A 4.9 kg battery lies on a sheet steel tray in a mobile robot and must be kept from sliding out at either end; a carer removes the rear stop by hand to change the battery. The tray's upright end face offers two M5 threads 80 mm apart, 20 mm below the battery's underside, and at the front an opening in that face begins 34 mm below the underside. The stop backs a foam pad of 100 × 32 mm, centred 22 mm above the underside and with its back flush with the tray's end face, must end below a handle 64 mm above it, and takes 190 N when the robot hits a wall; 100 a year.

Nothing here needs a bend: the tray's face and the pad's back lie in one plane, so a flat plate does the job at both ends. It is laser cut from 3 mm DC01 steel, tumbled so that a carer's fingers meet no sharp edge, and zinc plated.

The plate is 110 mm wide and 72 high with 6 mm corners. It reaches from 30 mm below the battery's underside to 42 above, which covers the pad and stays clear of opening and handle. Two 5.5 mm holes sit 10 mm from the lower edge.

The battery pushes the top outward, so the plate bends at its screws. The lever to the pad's middle is 42 mm, and 190 × 42 = 8,000 N mm. Across the holes the section modulus is 99 × 3²/6 = 149 mm³, which gives 54 MPa, well within mild steel.

The part in FreeCAD (millimetres):

```python
"""Battery stop, drawn lying flat: Y is up, and the origin is in the middle of its lower edge, 30 below the battery's underside.
STOP_Z and STOP_HOLE_Z are heights above the floor that the robot drives on, where the battery's underside is at 118."""

import FreeCAD as App
import Part
from FreeCAD import Vector

SHEET_T = 3
STOP_W = 110
STOP_Z = 88
STOP_H = 72
STOP_PITCH = 80
STOP_HOLE_Z = 98
CLEAR = {3: 3.4, 4: 4.5, 5: 5.5, 6: 6.6}
SIDES = (1, -1)


stop = Part.makeBox(STOP_W, STOP_H, SHEET_T, Vector(-STOP_W / 2, 0, 0))
corners = [e for e in stop.Edges if e.BoundBox.ZLength > SHEET_T / 2]
stop = stop.makeFillet(6, corners)

for i in SIDES:
    centre = Vector(i * STOP_PITCH / 2, STOP_HOLE_Z - STOP_Z, 0)
    stop = stop.cut(Part.makeCylinder(CLEAR[5] / 2, SHEET_T, centre))

result = stop
Part.show(result)
```
